The housing of a benchtop instrument needs a foot that closes the step between its wide outer shell and the narrower metal frame inside; 1,000 a year. In mm from the centre plane (x), the housing's rear face (y) and the bench (z), the frame is 208 wide, spans y 4 to 360 and z 8 to 28, narrows to 197 at the front, and takes M3 screws at z 17: at x 0 and ±86 in front, and at y 172 on each flank. The shell is about 246 wide inside and 254 outside, its lower edge rises from z 22.5 at the rear to 27 at the front, its rear wall fills y 0 to 4, and a fascia's floor passes over the front at z 31 within x ±61; the skirt joins the shell permanently, is lowered over the frame with it, wiped with dilute bleach, and loaded by 50 N over an 80 mm hand on each side when the 10 kg instrument is lifted.

The skirt bridges from shell to frame and passes the lifting force between them. It is reaction-cast in polyurethane, which suits 1,000 a year, and painted.

Its section is an upright wall, 216 mm wide overall, with a 4 mm ledge that reaches about 15 mm outward to the shell. With the hand at the shell's outer edge, 19 mm from the wall, the ledge's root sees 50 × 19 / (80 × 4² / 6) = 4.5 MPa.

The wall's inner face has 1° of draft, so that the core comes out downward. This leaves 0.8 mm beside the frame at its foot and 0.4 mm at the top of its flanges: the skirt starts loosely and centres itself as it is lowered. The screw holes are 4.5 mm wide, so the M3 screws still find their threads.

In front, the ledge is interrupted for the fascia's nose while the wall runs on below it. The lower edge stays 2.5 mm off the bench, so the instrument stands on its feet. The notch for prising the housing off, at x -20.5, is centred at y 362, so that it opens through the front wall, 9 mm wide and up to z 8, and takes a blade from the front. Centred at y 357, it would be only a recess 0.8 mm deep in the wall's inner face, and the blade would find no hold in it.

CAD program (build123d, mm):

```python
"""Skirt."""

from functools import cache
from build123d import *

FOOT_H = 8
HALF, NOSE_HALF, TAPER_Y, REAR, FRONT = 104, 99, 302, 4, 360
FLANGE_TOP = 28
WALL = 4
BOND = 0.1
SHOULDER_R = 18
REAR_R = 3
COVER_PLAY = 0.9
NOSE_PLAY = 0.4
COVER_HOLE = 4.5
DRAFT = 1
SKIRT_Z, LEDGE_REAR, LEDGE_FRONT = 2.5, 22.5, 27
FLANK = [(15, 127.2), (85, 123.8), (165, 116)]  # z, half width
FLANK_TUCK = [(100, 0), (190, 0), (250, 0), (300, 1.5), (340, 6.5), (372, 14), (400, 24)]  # y, drawn in by
ROOF = [(-10, 160), (75, 159), (165, 155.5), (240, 150), (303, 141.5), (344, 129), (366, 108), (379, 70), (387, 20)]  # y, z
ROOF_SWEEP = 20  # the nose falls back by this at the flanks
TROUGH = [(61, 20), (61.5, 50), (64, 78), (70, 103), (82.5, 126), (95.5, 146), (108, 167)]  # half width, z
TROUGH_SIDE = [(4, 170), (56, 147.5), (56, 0), (410, 0), (410, 170)]  # y, z: it ends in a slope at the rear
POD = {31: [(110, 170), (110, 250), (107, 310), (94, 355), (61, 377), (0, 385)],
       90: [(107, 170), (105, 250), (99, 305), (87, 343), (61, 365), (0, 378)],
       160: [(104, 170), (98, 250), (90, 298), (79, 332), (57, 354), (0, 365)]}  # z: half plan
CAP_Z = 17
FRONT_CAPS, SIDE_CAP_Y = (-86, 0, 86), 172
CUT = Mode.SUBTRACT
RIGHT = (1, 0, 0)


def across(y):
    """The upright plane at y, with x and z as its axes; its normal points to the rear."""
    return Plane.XZ.offset(-y)


def both(half):
    """A half outline followed by its mirror image."""
    return [*half, *((-x, y) for x, y in reversed(half) if x)]


def shifted(points, by):
    """The points of a curve, moved to its right."""
    ways = [Vector(points[min(k + 1, len(points) - 1)]) - Vector(points[max(k - 1, 0)]) for k in range(len(points))]
    return [(u + by * w.Y / w.length, v - by * w.X / w.length) for (u, v), w in zip(points, ways)]


def rods(points, d, z0, z1, plane=Plane.XY):
    """Cylinders from z0 to z1 over a plane: holes when cut, bosses when added."""
    return [plane * Pos(x, y, min(z0, z1)) * Solid.make_cylinder(d / 2, abs(z1 - z0)) for x, y in points]


def outline(points, r=0):
    """A face through the corners, which are rounded to r."""
    face = Face(Wire.make_polygon(points))
    face = face if face.normal_at().Z > 0 else Face(Wire.make_polygon(points[::-1]))
    return face.fillet_2d(r, face.vertices()) if r else face


def flank_body(inset):
    with BuildPart() as body:
        for z, half in FLANK:
            side = [(half - inset, inset), *shifted([(half - tuck, y) for y, tuck in FLANK_TUCK], -inset)]
            with BuildSketch(Plane.XY.offset(z)):
                with BuildLine():
                    Spline(side)
                    mirror(about=Plane.YZ)
                    for x, y in (side[0], side[-1]):
                        Line((x, y), (-x, y))
                make_face()
        loft()
    return body.part


def roof_body(rows):
    with BuildPart() as body:
        for x, sweep_back in ((-130, ROOF_SWEEP), (0, 0), (130, ROOF_SWEEP)):
            line = [(y - sweep_back * (max(y, 0) / ROOF[-1][0]) ** 2, z) for y, z in rows]
            with BuildSketch(Plane.YZ.offset(x)):
                with BuildLine():
                    Spline(line)
                    Polyline(line[-1], (line[0][0], line[-1][1]), line[0])
                make_face()
        loft()
    return body.part


def ledge(lift=0):
    return Plane((0, 0, LEDGE_REAR + lift), x_dir=RIGHT, z_dir=(0, LEDGE_REAR - LEDGE_FRONT, ROOF[-1][0]))


@cache
def hull(inset=0):
    """The cover's outer body, or the body that lies inset under it."""
    with BuildPart() as body:
        add(flank_body(inset))
        add(roof_body(shifted(ROOF, inset)), mode=Mode.INTERSECT)
        fillet(body.edges().sort_by(SortBy.LENGTH)[-2:], SHOULDER_R - inset)
        if not inset:
            split(bisect_by=ledge())
            fillet(body.faces().sort_by(Axis.Z)[0].edges().sort_by(SortBy.LENGTH)[-2:], WALL - 0.5)
            fillet(body.faces().sort_by(Axis.Y)[0].edges().sort_by(Axis.Z)[1:], REAR_R)
    return body.part


def trough(grow=0):
    """The channel between the cover's cheeks, in which the fascia lies."""
    side = shifted(TROUGH, grow)
    with BuildPart() as body:
        with BuildSketch(across(400)):
            with BuildLine():
                Spline(side)
                mirror(about=Plane.YZ)
                for x, z in (side[0], side[-1]):
                    Line((x, z), (-x, z))
            make_face()
        extrude(amount=400)
        with BuildSketch(Plane.YZ):
            add(outline(TROUGH_SIDE))
            if grow:
                offset(amount=grow, kind=Kind.INTERSECTION)
        extrude(amount=2 * HALF, both=True, mode=Mode.INTERSECT)
    return body.part


def floor_plan(grow, r=0, nose=0):
    return outline(both([(HALF + grow, REAR - grow), (HALF + grow, TAPER_Y + 30), (NOSE_HALF + 1.5 + grow, FRONT + grow + nose)]), r)


def skirt_body():
    """The foot of the housing, tucked in round the chassis."""
    with BuildPart() as body:
        extrude(Pos(0, 0, SKIRT_Z) * floor_plan(WALL, REAR_R), min(POD))
        fillet(body.edges().group_by(Axis.Z)[0], 1.5)
        split(bisect_by=ledge(WALL), keep=Keep.BOTTOM)
    return body.part


# Cast by itself and bonded in, as its ledge would lock the cover on its core
with BuildPart() as skirt:
    add(hull(WALL + 2 * BOND).split(ledge()).split(ledge(WALL), Keep.BOTTOM))
    add(trough(WALL + 2 * BOND), mode=CUT)
    add(skirt_body())
    split(bisect_by=across(REAR + 2 * BOND), keep=Keep.BOTTOM)
    extrude(floor_plan(COVER_PLAY, nose=NOSE_PLAY), FLANGE_TOP + 2 * WALL, taper=DRAFT, mode=CUT)
    add(rods([(x, CAP_Z) for x in FRONT_CAPS], COVER_HOLE, -WALL, 0, across(FRONT)), mode=CUT)
    add(rods([(SIDE_CAP_Y, CAP_Z)], COVER_HOLE, -HALF - WALL, HALF + WALL, Plane.YZ), mode=CUT)
    add(rods([(-20.5, FRONT + 2)], 10, 0, FOOT_H), mode=CUT)  # notch through the front wall, to prise the cover off

result = skirt.part
```
